When a robotic mower docks, a tongue pushes into a bay in its nose and has to meet two sprung contacts.
- Datum: the contact's tail, where it passes the underside of the chassis floor; x forward, z up.
- The tail goes up through the 3.5 mm floor and its seal, which ends 7 mm up; a lead is soldered above that.
- A rib clamps the contact against the floor 6 mm forward of the tail; the floor ends 11 mm forward of it.
- The tongue comes from the front, stops at x 20.5, and touches about 12 mm up.
- The bay leaves 16 mm of width for each contact, and 26 mm of height.
- 2.5 A at 29.4 V, several times a day for years.
- Damp air, grass dust.
- Two in each mower: 60,000 a year.

One strip does everything: solder tail, spring and contact face. Phosphor bronze conducts well and stays springy. It is blanked from 0.3 mm strip, 13 mm wide, bent in three places, and gold plated so that damp doesn't build a film.

From the tail the strip runs forward under the floor, rises at 55° and bends back at a rounded crown. The crown stands at x 22.7, so the tongue presses it back by 2.2 mm. The floor backs the strip up to its edge, so that gives roughly 5 N and 350 MPa where the spring bends most, which hard bronze stands.

A slit of 0.8 mm divides the spring into two fingers, so a blade of grass under one leaves the other touching. The tail rises 13 mm, which leaves 6 mm above the seal for solder.

CAD program (CadQuery, mm):

```python
"""Charging contact. The tail stands along z; the strip lies under the floor at z = 0, and its two fingers rise into the bay toward -x, which is forward here."""

import math
import cadquery as cq

CONTACT_W = 13
CONTACT_T = 0.3
CONTACT_R = 1
CONTACT_SLIT = 0.8
CONTACT_LEGS, CONTACT_BENDS = (12, 12.5, 13.5, 9), (90, 55, 65)      # the tongue presses both fingers back by 2.2, with 5 N in all, until it meets the stop


def chord(radius, angle, direction):
    """The step from one end of a bend to the other."""
    length = 2 * radius * math.sin(math.radians(angle / 2))
    return length * math.cos(math.radians(direction)), length * math.sin(math.radians(direction))


# down the tail and along the outside of the bends
heading = -90
profile = (
    cq.Workplane("XZ")
    .moveTo(CONTACT_T / 2, CONTACT_LEGS[0] + CONTACT_R)
    .polarLine(CONTACT_LEGS[0], heading)
)
for angle, leg in zip(CONTACT_BENDS, CONTACT_LEGS[1:]):
    profile = profile.tangentArcPoint(chord(CONTACT_R + CONTACT_T, angle, heading - angle / 2))
    heading -= angle
    profile = profile.polarLine(leg, heading)

# across the tip and back along the inside
profile = profile.polarLine(CONTACT_T, heading - 90).polarLine(CONTACT_LEGS[-1], heading + 180)
for angle, leg in zip(CONTACT_BENDS[::-1], CONTACT_LEGS[-2::-1]):
    profile = profile.tangentArcPoint(chord(CONTACT_R, angle, heading + angle / 2 + 180))
    heading += angle
    profile = profile.polarLine(leg, heading + 180)

contact = profile.close().extrude(CONTACT_W / 2, both=True)

# the slit between the two fingers
radius = CONTACT_R + CONTACT_T / 2
slit_end = 2 - radius - CONTACT_LEGS[1]
slit = cq.Workplane("XY", origin=(-40, 0, -2)).box(
    slit_end + 40, CONTACT_SLIT, 32, centered=(False, True, False)
)

result = contact.cut(slit)
```
